This is the leg that touches the table on a 45 g walking robot. The design is used three times per robot, so 3,000 a year.

Measure down the leg from the hip. M2 screws are clamped to it at 0 (hip) and 8 mm (knee). The sole must lie at 41.5 mm, a length common to all the robot's feet.

A connecting rod 6.5 mm wide works 0.4 mm from the leg's outward face. At its tightest angle it covers the leg down to 15.5 mm, so nothing may stand out there. Below that, the foot should reach at least 8 mm outward from the leg's inner face, to widen the stance, and rest flat along that direction.

If someone holds the foot, expect up to 3.5 N across it in the walking direction. Tables are dry and level. The leg swings at 50 cycles a minute, so keep it light.

Upper part flat, lower part outward: a folded strip gives both from one blank. I use 1 mm PVC, 6.5 mm wide, die-cut, folded hot and drilled in a jig that fixes the 8 mm between the 2.1 mm holes.

The held foot is the hardest load on the strip. Its 3.5 N acts 33.5 mm below the knee and gives 117 N·mm. With the knee's hole taken out, the section modulus is 6.8 mm³, so the stress is about 17 MPa, well within PVC's strength.

A shallow fold of 6° sits at 18 mm, 2.5 mm below the area the rod covers. It carries the heel 2.5 mm outward. The foot then turns out by 6.5 mm, so it reaches 9 mm from the inner face. That last fold is 84° and not 90°, which cancels the splay and keeps the sole flat. The inside radius is 1 mm at both folds, and the foot's free corners are rounded to 1 mm.

CAD program (CadQuery, mm):

```python
"""Leg."""

import math
import cadquery as cq

T = 1  # PVC sheet
FOLD_R = 1
SCREW_HOLE = 2.1  # for M2
THIGH = 8  # hip to knee
LINK_W = 6.5
LINK_END = 3.25  # last hole to the end
LINK_CLIP = 1.6  # clipped corners
CLIP_R = 1.2
LEG = 41.5  # hip to sole; all six are equal, so that each foot carries for half a turn
SPLAY_AT = 18  # hip to the shallow fold that sets the foot outward
SPLAY = 6  # of the three legs whose feet point forward
FOOT = 6.5
FOOT_R = 1
OUTER_R = FOLD_R + T

heel = (LEG - SPLAY_AT) * math.tan(math.radians(SPLAY))
profile = [(-LINK_END, 0), (SPLAY_AT, 0), (LEG, heel), (LEG, heel + FOOT)]
inner = [
    (-LINK_END, T),
    (SPLAY_AT - T * math.tan(math.radians(SPLAY / 2)), T),
    (LEG - T, heel + T * math.tan(math.radians((90 - SPLAY) / 2))),
    (LEG - T, heel + FOOT),
]


def folds(points):
    """Selects the edges across the strip at the two folds of a profile."""
    (x1, z1), (x2, z2) = points[1:3]
    return cq.selectors.NearestToPointSelector((x1, 0, z1)) + cq.selectors.NearestToPointSelector((x2, 0, z2))


result = (
    cq.Workplane("XZ")
    .polyline(profile + inner[::-1])
    .close()
    .extrude(LINK_W / 2, both=True)
    .edges(folds(profile))
    .fillet(OUTER_R)
    .edges(folds(inner))
    .fillet(FOLD_R)
    .faces(">Z")
    .edges("|X")
    .fillet(FOOT_R)
    .faces("<X")
    .edges("|Z")
    .chamfer(LINK_CLIP)
    .edges("|Z")
    .filter(lambda e: e.Center().x < 0)
    .fillet(CLIP_R)
    .copyWorkplane(cq.Workplane("XY"))
    .pushPoints([(0, 0), (THIGH, 0)])
    .circle(SCREW_HOLE / 2)
    .cutBlind(T)
)
```
